A bell crank turns on two ball bearings at a robot's elbow, and this piece closes the front of its hub against water and keeps the outer bearing in. The hub is 68 mm across; from its front face, a 47 mm bore goes down 3 mm to the bearing's outer ring, and two M4 threads, 13 mm deep, lie opposite each other at 28 mm radius. Inside, a washer 31 mm across and a 16 mm screw head stand still on the pin while the crank swings round them, and reach 14 mm in front of the hub's face; 50 a year.

Everything here is round except two screw holes, so the cap is turned from an aluminium slug and then drilled and counterbored.

A 46.9 mm spigot centres it in the hub and reaches 2.8 mm down. That leaves 0.2 mm to the bearing's outer ring, so the cap seats on the hub and still stops the ring from creeping out. The 40 mm room inside clears the 31 mm washer, and its roof starts 15 mm above the hub's face, 1 mm beyond the screw head. With 3 mm of roof the cap stands 18 mm high.

Outside it follows the hub's 68 mm, with a 1.2 mm chamfer at the rim. The M4 heads lie 0.5 mm below the face, and 4 mm of wall remains between their counterbores and the room inside. The cap is anodised for the wet cell. Dry metal faces under two screws would let water creep into the hub, at the joint and past the screws. So before the cap is screwed down, the hub's front face gets a thin, unbroken coat of silicone flange sealant, all round the bore and round both threads. Whenever the cap has been off, both faces are cleaned and the coat is renewed.

CAD program (build123d, mm):

```python
"""Crank cap. It goes onto the hub's front face with silicone flange sealant."""

import math
from build123d import *

LEVER_ANGLE = 150
CLEARANCE = {4: 4.5, 6: 6.6, 8: 9, 10: 11, 12: 13.5, 16: 17.5}
COUNTERBORE = {4: (8, 4.5), 6: (11, 6.5), 8: (15, 9), 10: (18, 10.5), 12: (20, 13)}
LEAD_IN = 0.5
BEARING = (25, 47, 12)  # 6005-2RS
LIP = 3
SLEEVE = 27
BEARING_ROWS = (LIP, LIP + BEARING[2] + SLEEVE)
BEARING_END = BEARING_ROWS[1] + BEARING[2]
CRANK_HUB = BEARING_END + LIP  # the hub's front face, 3 mm beyond the outer bearing
CAP_D, CAP_SCREW_R, CAP_CHAMFER = 68, 28, 1.2
CAP_T = 18
CAP_ROOM = 40
CAP_ROOF = 3
CAP_PILOT = BEARING[1] - 0.1
CAP_SPIGOT = CRANK_HUB - BEARING_END - 0.2


def polar(radius, angle):
    return radius * math.cos(math.radians(angle)), radius * math.sin(math.radians(angle))


def circle_of(diameter, count, start=0):
    return [polar(diameter / 2, start + 360 * k / count) for k in range(count)]


CAP_HOLES = circle_of(2 * CAP_SCREW_R, 2, LEVER_ANGLE)
UP, DOWN = (Align.CENTER, Align.CENTER, Align.MIN), (Align.CENTER, Align.CENTER, Align.MAX)


def blind_hole(d, depth):
    Cylinder(d / 2, depth, align=DOWN, mode=Mode.SUBTRACT)


def counterbored_hole(size, depth):
    blind_hole(*COUNTERBORE[size])
    blind_hole(CLEARANCE[size], depth)


def barrel(d, z0, z1, mode=Mode.ADD):
    with Locations((0, 0, z0)):
        Cylinder(d / 2, z1 - z0, align=UP, mode=mode)


def bore(d, z0, z1):
    barrel(d, z0, z1, Mode.SUBTRACT)


with BuildPart() as cap:
    barrel(CAP_PILOT, -CAP_SPIGOT, 0)
    chamfer(cap.edges().group_by(Axis.Z)[0], LEAD_IN)
    barrel(CAP_D, 0, CAP_T)
    chamfer(cap.edges().group_by(Axis.Z)[-1], CAP_CHAMFER)
    bore(CAP_ROOM, -CAP_SPIGOT, CAP_T - CAP_ROOF)
    with Locations(*[(x, y, CAP_T) for x, y in CAP_HOLES]):
        counterbored_hole(4, CAP_T)

result = cap.part
```
